A flat window protects the lens of an outdoor camera. It lies in the recess of a round aluminium bezel, and something must press it down evenly and let it be changed.

- Window: 62 mm in diameter, 5 mm thick, brittle and costly.
- Silicone gaskets lie on both faces, 62 mm outside and 56 mm inside. Each is 1 mm thick and shall be squeezed to 0.8 mm.
- The bezel has an M64 x 1 internal thread from its front face inward. With the gaskets squeezed, the front one lies 5.4 mm below that face.
- The view must stay open to at least 56 mm.
- Nothing may stand out from the bezel's front.
- It is fitted and removed by hand tool, from the front only.
- Rain and dust outside. Make 120 a year.

A threaded ring presses on the whole edge at once, where separate screws could tilt and crack the window. It is turned, threaded and parted from aluminium 6061 tube, and its front is faced.

The ring is 5.4 mm long. Screwed in until it is flush with the bezel, it has squeezed both gaskets to 0.8 mm. The fitter can see and feel that point, so no torque needs to be set.

Its bore is 58 mm. That leaves the view open and still covers the window's outer 2 mm all round. The M64 x 1 thread is fine enough for the 3 mm wall.

Two holes of 1.2 mm, 2 mm deep, take a pin spanner. They lie opposite each other on a 60.4 mm circle, between bore and thread. A slot would cut through the thread or into the view. The rear edge of the thread has a 0.6 mm chamfer to start it cleanly.

CAD program (FreeCAD, mm):

```python
"""Window ring."""

import FreeCAD as App
import Part
from FreeCAD import Vector

BEZEL_L = 20
RING_D = 64
RING_BORE = 58
WINDOW_T = 5
WINDOW_SEAT = 12
GASKET_GAP = 0.8


def rim(shape, d, z):
    """The circular edges of diameter d at height z."""
    return [
        e for e in shape.Edges
        if isinstance(e.Curve, Part.Circle)
        and abs(e.Curve.Radius - d / 2) < 1e-6
        and abs(e.Curve.Center.z - z) < 1e-6
    ]


def holes(shape, places, d, depth):
    """Plain holes, down along -z from each place."""
    for place in places:
        shape = shape.cut(Part.makeCylinder(d / 2, depth, place - Vector(0, 0, depth)))
    return shape


GLASS_AT = BEZEL_L - WINDOW_SEAT + GASKET_GAP
RING_AT_Z = GLASS_AT + WINDOW_T + GASKET_GAP
RING_L = BEZEL_L - RING_AT_Z
RING_PINS = [Vector(0, side * (RING_BORE + 2.4) / 2, RING_L) for side in (1, -1)]


def make_window_ring():
    """z = 0 is the rear face, which presses on the front gasket; z points out to the bezel's front face. Two holes take a pin spanner."""
    window_ring = Part.makeCylinder(RING_D / 2, RING_L)
    window_ring = window_ring.cut(Part.makeCylinder(RING_BORE / 2, RING_L))
    window_ring = window_ring.makeChamfer(0.6, rim(window_ring, RING_D, 0))
    window_ring = window_ring.makeChamfer(0.3, rim(window_ring, RING_BORE, RING_L))
    return holes(window_ring, RING_PINS, 1.2, 2)


result = make_window_ring()
Part.show(result)
```
